Compressed air or vacuum crosses a tool changer's joint through short hollow connectors that plug in each time the halves meet. Design that connector. Each product has nine, so 5,400 are needed a year.

Heights are from the joint face.

- Fixed end: Ø6 H7 hole in aluminium, full size to 6.5 mm deep, with the air passage at its floor. The joint must be airtight without sealant.
- Plug end: socket Ø10 H9, 5.5 mm deep, with a 30° lead-in 0.7 mm deep.
- Seal: rubber piston ring, 10.6 mm outside, 7 mm inside, 2.7 mm wide, stretched on by hand.
- Obstacle: from 4.7 mm into the socket, a hose fitting's end can come within 4.2 mm of the axis.
- 6 bar; moist air; 5 to 50 °C.
- Pass as much air as the walls allow.

At 5,400 a year this should come off a lathe complete, in one chucking. Stainless 303 cuts freely and stands moist air. Nothing slides on the metal itself, so it stays unhardened.

The shank is 6.04 mm across and 6 mm long, a 0.04 mm press that holds and seals in the Ø6 hole. The larger plug end stops on the joint face. Pressure helps too: the tip is wider than the shank, so air pushes the stud home.

The plug end is Ø9.7 and 5 mm long, leaving 0.15 mm around it and 0.5 mm to the socket's floor. Its groove is Ø7 and 3 mm wide, which gives the 2.7 mm seal some room. The socket squeezes the seal's 1.8 mm radial thickness to 1.5 mm.

A 1 mm chamfer narrows the tip so that it just clears the fitting, and also eases the seal on. The 3.5 mm bore leaves 1.27 mm of wall in the shank.

The model, in FreeCAD:

```python
"""Sealing stud."""

import FreeCAD as App
import Part
from FreeCAD import Vector

HOLE_EDGE = 0.3
STUD_D, STUD_H, STUD_BORE = 9.7, 5, 3.5
STUD_COLLAR, STUD_GROOVE_W, STUD_GROOVE_D = 0.8, 3, 7
STUD_TIP = 1  # this chamfer clears the hose fitting's end in the socket
STUD_SHANK_D = 6
STUD_SHANK_L = 6
PRESS = 0.04

stud = Part.makeCylinder((STUD_SHANK_D + PRESS) / 2, STUD_SHANK_L)
stud = stud.fuse(Part.makeCylinder(STUD_D / 2, STUD_H, Vector(0, 0, -STUD_H))).removeSplitter()

ends = [e for e in stud.Edges if abs(e.CenterOfMass.z - STUD_SHANK_L) < 1e-4]
stud = stud.makeChamfer(HOLE_EDGE, ends)
ends = [e for e in stud.Edges if abs(e.CenterOfMass.z + STUD_H) < 1e-4]
stud = stud.makeChamfer(STUD_TIP, ends)

groove_base = Vector(0, 0, -STUD_COLLAR - STUD_GROOVE_W)
groove = Part.makeCylinder(STUD_D, STUD_GROOVE_W, groove_base)
groove = groove.cut(Part.makeCylinder(STUD_GROOVE_D / 2, STUD_GROOVE_W, groove_base))
stud = stud.cut(groove)

bore = Part.makeCylinder(STUD_BORE / 2, STUD_H + STUD_SHANK_L + 2, Vector(0, 0, -STUD_H - 1))
stud = stud.cut(bore).removeSplitter()

result = stud
Part.show(result)
```
